Two of these hold a 3D scanner in front of a robot's tool flange, one on each side: 100 a year. Positions are (forward, up) in mm from the flange's centre.

Behind is an adapter with a shoulder at 22 forward and a tongue 22 mm thick that ends at 46. The tongue has M5 threads at (35, 18) and (35, -18), and a 6 mm dowel through it at (28, 9) that stands out on both sides. In front is the scanner's lug, also 22 mm thick, starting at 86. It has M5 threads at (100, -16) and (114, -4), and 6 mm dowels at (93, -31) and (118, -29). The distance between these two dowels scatters slightly.

Scanner and fittings weigh 2.5 kg, centred 228 mm forward; allow 3 g in any direction. The scanner must go on one way up, and come off together with this part.

All the fixing points lie in one plane, so a flat plate does the job: 6061-T6, 6.35 mm thick, laser cut, drilled, tumbled and painted matt black. The two dowel holes are reamed and the notch is milled to width, as a laser holds only about 0.1 mm. All three are masked from the paint: a coat of 0.05 mm a side would take up the notch's whole 0.1 mm of play, and shut the 6.0 mm hole to its dowel.

The rear edge stands on the adapter's shoulder at 22 mm and squares the scanner up. A 6.1 mm notch in that edge slides over the tongue's dowel. As the dowel is off centre, the scanner can't go on upside down, and the plate still pulls off forward once two screws are out.

At the lug, the first dowel hole is 6.0 mm and locates. The second is 6.2 mm and gives room for the scatter.

Sideways load is the worst: 2.5 kg at 3 g is 74 N, or 5.9 N m for each plate at the 22 x 4.5 mm slot across its middle. With 54 mm of height left there, the stress is about 16 MPa.

The model, in CadQuery:

```python
"""Bracket cheek."""

import cadquery as cq

ADAPTER_T = 22
CHEEK_T = 6.35
CHEEK_OUTLINE = ((ADAPTER_T, 33), (126, 10), (126, -40), (100, -52), (81, -55), (31, -47), (31, -35), (ADAPTER_T, -35))
CHEEK_SLOT = ((68, -8), 22, 4.5, 79)  # middle, length, width, angle
TONGUE_SCREWS, GRIP_SCREWS = ((35, 18), (35, -18)), ((100, -16), (114, -4))
BRACKET_PIN = 6
TONGUE_PIN = (28, 9)
GRIP_PINS = ((93, -31), (118, -29))
GRIP_PIN_PLAY = (0, 0.2)  # in the cheeks: the first pin locates, and the second has room for the scatter of their distance
CLEAR = {2.5: 2.9, 3: 3.4, 4: 4.5, 5: 5.5, 6: 6.6, 8: 9}


def make_cheek():
    """Its rear edge stands on the adapter's shoulder, and a notch there takes the tongue's pin."""
    middle, length, width, angle = CHEEK_SLOT
    notch_width = BRACKET_PIN + 0.1
    notch_length = 2 * (TONGUE_PIN[0] - ADAPTER_T) + 1 + notch_width
    cheek = (
        cq.Workplane("XY")
        .polyline(CHEEK_OUTLINE)
        .close()
        .extrude(CHEEK_T)
        .edges("|Z")
        .fillet(3)
        .faces(">Z")
        .workplane(origin=(0, 0, CHEEK_T))
        .pushPoints([middle])
        .slot2D(length, width, angle)
        .cutThruAll()
        .pushPoints([(ADAPTER_T, TONGUE_PIN[1])])
        .slot2D(notch_length, notch_width)
        .cutThruAll()
        .pushPoints(TONGUE_SCREWS + GRIP_SCREWS)
        .hole(CLEAR[5])
    )
    for at, play in zip(GRIP_PINS, GRIP_PIN_PLAY):
        cheek = cheek.pushPoints([at]).hole(BRACKET_PIN + play)
    return cheek


result = make_cheek()
```
